- Upper edge of a welded cargo cage that slides out of a drone like a drawer.
- Datum: the bar's middle.
- Five upright posts, 10 mm square, are welded under it at 0, ±162.5 and ±325 mm.
- A 3 mm plastic runner, 660 mm long, lies along its top and is riveted on. The runner has 3.3 mm holes every 45 mm, from -315 to +315 mm.
- As the loaded cage is drawn out, the rail's end pushes up with 150 N anywhere along the bar. The cage's side then carries 90 N of shear, shared with a like bar 340 mm below.
- The cage is coated after welding. Hands hold its ends.
- 200 a year.

A 10 mm square tube with a 1 mm wall matches the posts, so they weld flush, and its flat top supports the runner. It is 6061-T6, sawn to the runner's 660 mm.

Beside a post, the shear gives 45 N × 81 mm = 3.7 N m, and the rail's push adds 150 N × 162.5 mm / 8 = 3.0 N m. The weakest place is the rivet hole over the middle post. On its section modulus of 77 mm³ that is 87 MPa, a modest margin, because welding softens this alloy to a yield of about 105 MPa.

Fifteen 3.3 mm rivet holes are drilled in a jig through the upper wall only. The lower wall stays whole, and the blind rivets close inside the tube.

The ends stay open, so the tube needs no vent for welding. They are brushed to take off the saw's burr, since hands hold them. The rivet holes are masked when the cage is powder-coated.

The model, in CadQuery:

```python
"""Cage top bar."""

import cadquery as cq

RIVET_HOLE = 3.3
CAGE_L = 660
BAR = 10
BAR_WALL = 1
BAR_R = 0.5  # the tube's corners
RUNNER_HOLES = range(-315, 316, 15)
RUNNER_RIVETS = RUNNER_HOLES[::3]


def cage_tube(length):
    bore = BAR - 2 * BAR_WALL
    return (
        cq.Workplane("XY")
        .box(length, BAR, BAR)
        .edges("|X")
        .fillet(BAR_R)
        .cut(cq.Workplane("XY").box(length, bore, bore))
    )


bar = (
    cage_tube(CAGE_L)
    .faces(">Z")
    .workplane(origin=(0, 0, BAR / 2))
    .pushPoints([(x, 0) for x in RUNNER_RIVETS])
    .hole(RIVET_HOLE, BAR_WALL)
)

result = bar
```
